- Joins a robot's upper arm to its shoulder yoke and lets the arm twist 62° each way.
- Datum: the underside of the yoke's lower bearing, heights upward.
- Bearings of 12 mm bore lie at 0 to 6 and 27 to 33 mm. A ring magnet and its sleeve sit between them on the same diameter.
- The arm's head is an 8 mm plate from −1 to −9 mm. It has a 14.85 mm bore and four M3 threads on an 11.5 mm radius, open from below.
- A fixed guard begins at 38 mm.
- A 2 mm wire rope runs along the axis. In assembly its 5 mm nipple must pass, with the rope beside it.
- Load, when the hand is blocked with the forward and outward drives both at their peak: 29 N m of bending and 1,500 N that pushes the arm toward the yoke. At rest, the arm hangs from the shaft.
- Twelve a year, indoors.

The rope decides the bore: nipple and rope side by side need 5 + 2 = 7 mm, so it is 8 mm. In a 12 mm shaft that leaves a 2 mm wall. A blocked hand then gives 29,000/136 = 213 MPa of bending. The 1,500 N reach only the 14.8 mm part below the lower bearing, as 1,500/122 = 12 MPa of compression. Soft stainless would have nothing in reserve, so I use heat-treated 42CrMo4, turned and drilled through from bar, then blackened.

A step to 14.8 mm at height 0 passes the upward thrust into the lower bearing's inner ring. The same diameter locates the arm's head. Beneath the head, a flange 29 mm across and 3 mm thick takes four M3 screws.

The 12 mm part carries both bearings and the magnet. A circlip groove directly above the upper bearing holds the hanging arm. The shaft ends at 35.5 mm, 2.5 mm below the guard.

The part in CadQuery (millimetres):

```python
"""Twist shaft. Its axis is z, upward; the brief's datum, the underside of the lower bearing, lies at z = -55 (YOKE_LOW)."""

import cadquery as cq

CLEAR = {2: 2.4, 2.5: 2.9, 3: 3.4, 4: 4.5, 5: 5.5, 6: 6.6, 8: 9, 10: 11}
SLIP = 0.01
CIRCLIPS = {12: (11.5, 1), 20: (19, 1.2)}  # DIN 471: groove, thickness
ROPE_BORE = 8
YOKE_TOP = -22
YOKE_LOW = -55
ARM_TOP = -56
ARM_BAR = 8
TWIST_SCREWS = (11.5, 4)  # radius, count


def clip_groove(shaft, z):
    """DIN 471 groove in a rising profile."""
    root, thick = CIRCLIPS[shaft]
    return [(shaft - SLIP, z), (root, z), (root, z + thick + 0.1), (shaft - SLIP, z + thick + 0.1)]


under, top = ARM_TOP - ARM_BAR, YOKE_TOP + 2.5

# (diameter, height)
profile = [(ROPE_BORE, under - 3), (29, under - 3), (29, under), (14.8, under), (14.8, YOKE_LOW), (12 - SLIP, YOKE_LOW), *clip_groove(12, YOKE_TOP),
           (12 - SLIP, top - 0.5), (11, top), (ROPE_BORE, top)]

screw_radius, screw_count = TWIST_SCREWS
shaft = (
    cq.Workplane("XZ")
    .polyline([(d / 2, z) for d, z in profile])
    .close()
    .revolve(360, (0, 0, 0), (0, 1, 0))
    .faces("<Z")
    .workplane(origin=(0, 0, 0))
    .polarArray(screw_radius, 0, 360, screw_count)
    .hole(CLEAR[3], 3)
)

result = shaft
```
